Water spilled on a microscope's stage can run down onto the flat aluminium roof of the filter turret, where a 26 mm hole lets a 22 mm beam through to the glass below. A barrier is needed round this hole that holds back a shallow puddle and leaves the beam clear; measured from the roof, the arm that carries the objectives comes down to 6 mm at the bottom of its focus stroke. It carries no load, is wiped with 70% ethanol, works at 5 to 40 °C, and 400 are made a year.

Only a raised edge is needed to keep a puddle out of the beam's hole, so the part is a plain ring, bonded to the roof. The continuous bond also stops water from creeping underneath.

Its bore is 26 mm, the same as the hole, and so leaves 2 mm round the 22 mm beam. The height is 4 mm: the arm comes down to 6 mm, which leaves 2 mm between them. An outside of 34 mm makes the wall 4 mm wide and gives π/4 × (34² − 26²) = 377 mm² for the adhesive.

The ring is turned from aluminium, since it is round throughout and 400 a year need no tool. Anodising protects it from ethanol, and its dark colour reflects little light into the beam.

The model, in FreeCAD:

```python
"""Drip ring. Keeps a spill on the turret's roof out of the beam's hole"""

import FreeCAD as App
import Part
from FreeCAD import Vector

ring = Part.makeCylinder(34 / 2, 4)
hole = Part.makeCylinder(26 / 2, 4)

result = ring.cut(hole)
Part.show(result)
```
